- The job: house a rocking wedge that shuts two water tubes in turn in a pool cleaner.
- Datum: X up the tubes, Z from lower to upper tube, Y = 0 in the middle.
- Wedge: apex radius 5.7 mm at X = 122, 95 mm long, 24° spread, 56.6 mm wide, swings 8° each way. On each face an oval rim, 64 × 22 mm inside and 69 × 27 outside, centred 50 mm from the apex, does the sealing.
- Tubes: PVC, 44 mm outside, 40 mm bore, at Z = ±30.5, ends at X = 127, permanent. A sleeve with 48.7 mm holes goes round their joints, above X = 131.
- Deflector wheel: turns round the sleeve, tilted 23° from square to the tubes. The top of its hub crosses X = 168 at Z = 0 and X = 155 at Z = 30.5.
- Foot below: joint at X = 28.5, with two tongues 12 mm long, 62.4 mm over their outer faces.
- Bumper strap: end 21 × 4.5 mm at Z = -62.5, X = 65; 1 mm barbs catch at X = 87.
- Suction 0.3 bar, several blows a second; 60 N in any direction at X = 828.
- Sun, chlorine, grit. 20,000 yearly.

The wedge fixes the chamber: a 6 mm radius cradle at X = 122 and two flat seats sloping 20° each way, which with a 24° wedge gives the 16° swing. The side walls leave the wedge 0.8 mm a side at the apex and 1.8 mm at the mouth, so grit washes out.

Behind each seat a bullet-shaped duct widens into its tube. It cuts the seat in a port of about 62 by 23 mm, inside the outer edge of the wedge's rim, so a ledge remains all round to seal on.

I mould it in ASA, which stands sun and takes solvent cement. One core forms chamber and seats together, so their angle doesn't depend on assembly. Two more form the ducts and sockets; the sockets are 44.2 mm at the floor and widen outward for draft and cement.

Four thin ribs under the lower duct take the strap. Three are slotted, and the lowest is left whole as its stop.

The part in build123d (millimetres):

```python
"""Valve body. In the tube frame."""

from math import cos, radians, sin, tan
from build123d import *

WALL = 2.5
DRAFT, BORE_DRAFT = tan(radians(1)), tan(radians(0.6))
CEMENT = 0.1  # gap at the floor of a cemented socket; it takes tube that is 0.2 over its size
LEAN, AXIS_Z = 45, 40
TUBES = Pos(0, 0, AXIS_Z) * Rot(0, -LEAN, 0)
TUBE_R = 22
TUBE_W = 30.5
TUBE_U0 = 127
FLANGE_R, FLANGE_Z0, FLANGE_Z1 = 66.5, 19, 22.6
CHEEK_Y, SEAM_U, BODY_U, CROWN = 32.5, 28.5, 131, 1.8
TONGUE_W, TONGUE_H, TONGUE_Y = (-15, 33), 12, 31.2
HEEL_X, HEEL_SAG, HEEL_LEAN, HEEL_CORNER = -53.5, 13.5, 65.3, 7
ROOF_W, ROOF_ANGLE, ROOF_BLEND = 7.2, 19.5, 2.5
SPINE = ((19, 3.5, 0.3), (58, 7, 2.4))  # its ends: u, radius, height over the roof
HOOD_BLEND, DUCT_BLEND, DUCT_BLEND_OUT = 3, 5, ((75, 24), (120, 11))  # the duct's blend runs out along a line: u, y
DUCT_R, DUCT_WAIST, DUCT_NOSE = 24.25, (81, 17), (43, 4)  # u, radius
SOCKETS, SOCKET_U = (Pos(0, 0, TUBE_W), Pos(0, 0, -TUBE_W) * Rot(180, 0, 0)), 174
SCOOP_X, SCOOP_FRONT, SCOOP_TIP, SCOOP_Y, SCOOP_Z, SCOOP_R = -31, 25, 53, 47.5, 43, 17
GUSSET_U, GUSSET_W = 26.5, (-24, -40)
RIB_T, BODY_RIBS, BODY_RIB_Y, BODY_RIB_TIP = 2.4, (63, 75.5, 88, 100.5), 17, -72
APEX_U, CRADLE_R, SEAT_ANGLE, ROOM_Y = 122, 6, 20, 30.1
APEX = (TUBES * Pos(APEX_U, 0, 0)).position
WHEEL_U = 159
WHEEL_TILT = 22
WHEEL_IN_TUBES = Pos(WHEEL_U, 0, 0) * Rot(0, LEAN + WHEEL_TILT, 0)
HUB_Z = 8
STRAP_Y = 10.5
STRAP_T = 4.5
STRAP_W = -62.5


def outline(plane, points):
    """A polygon on a plane."""
    return plane * Face(Wire.make_polygon([(*p, 0) for p in points]))


def oblong(plane, width, height, radius=0, at=(0, 0)):
    """A rectangle on a plane, with rounded corners."""
    face = Face.make_rect(width, height)
    return plane * Pos(*at) * (face.fillet_2d(radius, face.vertices()) if radius else face)


def round_face(plane, radius, at=(0, 0)):
    return plane * Pos(*at) * Face(Wire.make_circle(radius))


def across(u):
    """The plane square to the tubes at u, in the tube frame."""
    return Plane.YZ.offset(u)


def side(y):
    """The side view at y."""
    return Plane.XZ.offset(-y)


def mirrored(points):
    """A half outline and its mirror image about the second axis."""
    return [*points, *((-a, b) for a, b in reversed(points) if a)]


def seat_w(u):
    """Half the height of the valve chamber at u."""
    return CRADLE_R / cos(radians(SEAT_ANGLE)) + (APEX_U - u) * tan(radians(SEAT_ANGLE))


def heel_plan(z, heel, lean, half, sag, corner):
    """The level section of the body at z: a round heel and two flat cheeks."""
    x = heel + (z - FLANGE_Z1) / tan(radians(lean))
    corners = [(x + sag, -half, z), (x + 200, -half, z), (x + 200, half, z), (x + sag, half, z)]
    plan = Face(Wire([Edge.make_three_point_arc(corners[3], (x, 0, z), corners[0]), *(Edge.make_line(a, b) for a, b in zip(corners, corners[1:]))]))
    return plan.fillet_2d(corner, plan.vertices().sort_by(Axis.X)[:2])


def roof_w(u):
    return ROOF_W + (BODY_U - u) * tan(radians(ROOF_ANGLE))


def gable(u):
    """The section of the body's two sloping walls at u."""
    w = roof_w(u)
    return TUBES * outline(across(u), mirrored([(0, w + CROWN), (2 * CHEEK_Y, w - CROWN), (2 * CHEEK_Y, -w + 1.4), (0, -w - 0.2)]))


def duct(wall, socket):
    """A bullet-shaped duct about X, less a wall; socket: the rest of its half section, from the top down."""
    top, waist, nose = (BODY_U, DUCT_R - wall), (DUCT_WAIST[0], DUCT_WAIST[1] - wall), (DUCT_NOSE[0] + wall, DUCT_NOSE[1] - wall / 2)
    with BuildPart() as shape:
        with BuildSketch(Plane.XZ):
            with BuildLine():
                Polyline(nose, (nose[0], 0), (socket[0][0], 0), *socket, waist)
                TangentArc(waist, nose, tangent=Vector(waist) - Vector(top))
            make_face()
        revolve(axis=Axis.X)
    return shape.part


def duct_room():
    """The inside of one duct and of its socket, which has a lead-in."""
    top = SOCKET_U
    mouth = TUBE_R + CEMENT + (top - TUBE_U0) * BORE_DRAFT
    return duct(WALL, [(top + 1, mouth + 0.5), (top, mouth + 0.5), (top - 0.6, mouth), (TUBE_U0, TUBE_R + CEMENT), (TUBE_U0, DUCT_R - WALL - 0.8)])


def vee(reach):
    """The side view of the valve chamber in the tube frame: two seats, and the cradle for the hammer's apex."""
    u, w = APEX_U + CRADLE_R * sin(radians(SEAT_ANGLE)), CRADLE_R * cos(radians(SEAT_ANGLE))
    with BuildSketch(Plane.XZ) as section:
        with BuildLine():
            Polyline((u, w), (reach, seat_w(reach)), (reach, -seat_w(reach)), (u, -w))
            ThreePointArc((u, w), (APEX_U + CRADLE_R, 0), (u, -w))
        make_face()
    return section.sketch


def below(u):
    """All that lies below u in the tube frame, with a slight ridge on the middle plane for draft."""
    with BuildPart() as block:
        extrude(outline(Plane.XY, [(-150, -100), (u - 100 * DRAFT, -100), (u, 0), (u - 100 * DRAFT, 100), (-150, 100)]), 150, both=True)
    return block.part


def tongues(play):
    """The tongues on the foot's cheeks, which lap inside the valve body and are cemented there, in the tube frame"""
    with BuildPart() as pair:
        for way in (1, -1):
            loft([oblong(across(SEAM_U + u), 2 * (1.5 + more), TONGUE_W[1] - TONGUE_W[0] + 2 * more, 0, (way * (TONGUE_Y - 1.5), sum(TONGUE_W) / 2)) for u in (-2, TONGUE_H + 2 * play) for more in [play - u * BORE_DRAFT]])
    return pair.part


def valve_room():
    """The valve chamber, open toward the foot"""
    with BuildPart() as room:
        extrude(vee(0), 2 * ROOM_Y, both=True)
        loft([oblong(across(u), 2 * (ROOM_Y - (u - SEAM_U) * BORE_DRAFT), 200) for u in (-10, BODY_U)], mode=Mode.INTERSECT)
        add([below(SEAM_U), tongues(CEMENT)])
    return room.part


def hood_section(y, inset):
    """The side view of a scoop's hood at y, less an inset."""
    rear, top, front = SCOOP_X + inset, SCOOP_Z - inset, SCOOP_TIP + 20
    with BuildSketch(side(y)) as section:
        Polygon((rear - 1, FLANGE_Z0 + 1), (front, FLANGE_Z0 + 1), (front, top - 1.5), (rear, top), align=None)
        fillet(section.vertices().sort_by_distance((rear, top, 0))[0], SCOOP_R - inset)
    return section.sketch


def scoop():
    """The hood and gusset on the +Y cheek, and the window under the hood."""
    inner, outer = ROOM_Y - 2, SCOOP_Y + 2
    with BuildPart() as hood:
        loft([hood_section(inner, 0), hood_section(outer, 0.5)])
        loft([hood_section(CHEEK_Y + out * HOOD_BLEND, inset * HOOD_BLEND) for out, inset in ((-0.1, -1), (0.3, -0.25), (1, 0.1))])
        loft([hood_section(inner, 3.3), hood_section(outer, 2.9)], mode=Mode.SUBTRACT)
        extrude(outline(Plane.XY, [(SCOOP_X - 5, ROOM_Y + 1), (SCOOP_TIP, ROOM_Y + 1), (SCOOP_TIP, CHEEK_Y - 0.2), (SCOOP_X - 5, SCOOP_Y + 1)]), 60, dir=(0, 0, 1), mode=Mode.INTERSECT)
    with BuildPart() as gusset:
        loft([TUBES * oblong(side(y), t, GUSSET_W[0] - GUSSET_W[1] + t, 0, (GUSSET_U, sum(GUSSET_W) / 2)) for y, t in ((CHEEK_Y - 1, 2), (CHEEK_Y + 1.2, 1.3))])
    with BuildPart() as window:
        loft([hood_section(inner, 3.35), hood_section(outer, 2.95)])
        loft([oblong(side(y), 100, 50, 0, (SCOOP_FRONT - 50 + (y - CHEEK_Y) * DRAFT, FLANGE_Z1 + 25 - y * DRAFT)) for y in (inner, outer)], mode=Mode.INTERSECT)
    return hood.part, gusset.part, window.part


def strap_slot(u0, u1, w):
    """The way for the strap's end through the ribs, wider at its mouth u1."""
    with BuildPart() as slot:
        loft([oblong(across(u), 2 * (STRAP_Y + gap), STRAP_T + 2 * gap, 1, (0, w)) for u, gap in ((u0, 0.1), (u1, 0.1 + abs(u1 - u0) * BORE_DRAFT))])
    return slot.part


def body_shape():
    """The outside of the valve body and of the foot from its flange up, starting 20 mm above the floor at Z = 0, with the tubes leaning 45°: a round heel,
    a gabled shoulder, and flat cheeks with the hoods of the foot's leaf scoops. valve_room() later cuts off the foot's share, heel included."""
    hood, gusset, _ = scoop()
    with BuildPart() as shape:
        loft([heel_plan(z, HEEL_X, HEEL_LEAN, CHEEK_Y, HEEL_SAG, HEEL_CORNER) for z in (FLANGE_Z0 + 1, 150)])
        loft([gable(-60), gable(BODY_U + 5)], mode=Mode.INTERSECT)
        add(TUBES * below(BODY_U), mode=Mode.INTERSECT)
        shoulder = shape.faces().sort_by(lambda face: face.normal_at().Z)[-2:]
        chin = [e for e in shape.edges() if abs(e.center().Y) > CHEEK_Y - 1 and e.center().X > FLANGE_R and e.center().Z < APEX.Z - 20]
        fillet([*chin, *(e for face in shoulder for e in face.edges() if abs(e.center().Y) > 1 and e.center().X < APEX.X - CRADLE_R)], ROOF_BLEND)
        # A slim spine runs from the top of the heel to the nose of the upper duct
        loft([TUBES * round_face(across(u), r, (0, roof_w(u) + CROWN + height - r)) for u, r, height in SPINE])
        add([hood, gusset, hood.mirror(Plane.XZ), gusset.mirror(Plane.XZ)])
    return shape.part


with BuildPart() as body:
    add(TUBES.inverse() * body_shape())
    upper, lower = (at * duct(0, [(SOCKET_U, DUCT_R - 0.4), (SOCKET_U - 0.4, DUCT_R), (BODY_U + 0.5, DUCT_R)]) for at in SOCKETS)
    # The upper socket ends on a slant, level with the top of the deflector's hub; it is 28 deep on its axis
    add([upper.split(Plane(WHEEL_IN_TUBES).offset(HUB_Z + 0.5), Keep.BOTTOM), lower])
    # The upper duct is blended into the roof; the blend runs out before the wall would grow too thick
    crease = [e for e in body.edges(Select.NEW) if e.center().Z > 0 and e.center().X < APEX_U]
    add(body.part.fillet(DUCT_BLEND, crease) & extrude(outline(Plane.XY, [*DUCT_BLEND_OUT, *((u, -y) for u, y in reversed(DUCT_BLEND_OUT)), (0, 0)]), 2 * TUBE_W, dir=(0, 0, 1), mode=Mode.PRIVATE))
    # Slotted ribs for the strap; the lowest is its stop
    for u in BODY_RIBS:
        root = -seat_w(u) - 1.5
        loft([oblong(side(y), RIB_T - 2 * abs(y) * DRAFT, root - BODY_RIB_TIP - 2 * abs(y) * DRAFT, 0, (u, (root + BODY_RIB_TIP) / 2)) for y in (-BODY_RIB_Y, 0, BODY_RIB_Y)], ruled=True)
    add(strap_slot(BODY_RIBS[0] + RIB_T, BODY_RIBS[-1] + RIB_T, STRAP_W), mode=Mode.SUBTRACT)
    # Water ways: each duct opens as a port in its seat
    add(valve_room(), mode=Mode.SUBTRACT)
    add([at * duct_room() for at in SOCKETS], mode=Mode.SUBTRACT)

result = body.part
```
